- Keeps shoes, cables and furniture legs away from a drive wheel and its suspension under an indoor robot.
- Coordinates: x outward from the robot's middle, y fore and aft from the axle, z up from the floor.
- It hangs from a steel plate whose underside is at z = 100, with M4 threads at x = 95 and 155, y = ±106.
- Tyre: 140 mm across, outer face at x = 166.5, axle at z = 70, moving 15 mm up and down.
- Suspension bracket: reaches y = ±88 and down to z = 36, between x = 67 and 107.
- Room: the robot's side is at x = 180; swivelling castors sweep to y = -128 and y = 153.
- The robot crosses ramps of 8 degrees, about 1 in 7, so the underside needs clearance.
- It sees knocks but no steady load, and wet floors.
- The same piece must serve left and right. 2,000 a year.

A three-sided wall is enough, because the inner side faces the robot's own underside. It is laser cut from 1.5 mm DC01, folded four times and powder coated against wet floors.

The outer wall's inside face is at x = 174.5, 8 mm from the tyre, and its outside at 176 stays within the robot's side. The end walls stand at y = ±95, which leaves 5.5 mm to the suspension bracket. The wall ends 34 mm above the floor: low enough to cover most of the wheel, with room left for ramps.

Two folds make the corners. Two more turn the tops of the end walls outward into 20 mm flanges with four 4.5 mm holes, which a driver reaches from below. The flanges end at y = ±115, 13 mm short of the nearest castor's sweep.

The shape is symmetrical fore and aft, so turning it by 180° makes the other side's guard.

The model, in OpenSCAD:

```openscad
// Guard.

$fn = 96;

SIDES = [-1, 1];
CLEAR_M4 = 4.5;  // clearance hole
SHEET = 1.5;  // also the inside radius of its bends
BEND = 2 * SHEET;  // outside radius
FLOOR_Z = 100;
GUARD_X = 176;
GUARD_IN = 45;
GUARD_HALF = 95;
GUARD_Z = 34;
GUARD_FLANGE_X = 82;
GUARD_FLANGE = 20;
GUARD_SCREWS = [for (x = [95, 155], s = SIDES) [x, s * 106]];

wall_top = FLOOR_Z - BEND;
eps = 0.01;

// Points of an arc about c, from angle a to angle b.
function arc(c, r, a, b) =
    let (steps = $fn / 4)
    [for (i = [0:steps]) let (t = a + (b - a) * i / steps) c + r * [cos(t), sin(t)]];

// Front and side walls, seen from above.
module wall_section() {
    right = [GUARD_X - BEND, BEND - GUARD_HALF];
    left = [GUARD_X - BEND, GUARD_HALF - BEND];
    polygon(concat(
        [[GUARD_IN, -GUARD_HALF]],
        arc(right, BEND, -90, 0),
        arc(left, BEND, 0, 90),
        [[GUARD_IN, GUARD_HALF], [GUARD_IN, GUARD_HALF - SHEET]],
        arc(left, SHEET, 90, 0),
        arc(right, SHEET, 0, -90),
        [[GUARD_IN, SHEET - GUARD_HALF]]
    ));
}

// Side wall with its flange bent outwards, in y and z.
module flange_section() {
    centre = [GUARD_HALF - SHEET + BEND, FLOOR_Z - BEND];
    polygon(concat(
        [[GUARD_HALF + GUARD_FLANGE, FLOOR_Z]],
        arc(centre, BEND, 90, 180),
        [[GUARD_HALF - SHEET, GUARD_Z], [GUARD_HALF, GUARD_Z]],
        arc(centre, SHEET, 180, 90),
        [[GUARD_HALF + GUARD_FLANGE, FLOOR_Z - SHEET]]
    ));
}

module flange() {
    translate([GUARD_FLANGE_X, 0, 0])
        rotate([90, 0, 90])
            linear_extrude(GUARD_X - 2 * BEND - GUARD_FLANGE_X)
                flange_section();
}

difference() {
    union() {
        translate([0, 0, GUARD_Z])
            linear_extrude(wall_top - GUARD_Z)
                wall_section();

        // The front wall reaches the floor between the bends.
        translate([GUARD_X - SHEET, BEND - GUARD_HALF, wall_top - eps])
            cube([SHEET, 2 * (GUARD_HALF - BEND), BEND + eps]);

        flange();
        mirror([0, 1, 0]) flange();
    }

    for (p = GUARD_SCREWS)
        translate([p[0], p[1], FLOOR_Z - SHEET - 1])
            cylinder(d = CLEAR_M4, h = SHEET + 2);
}
```
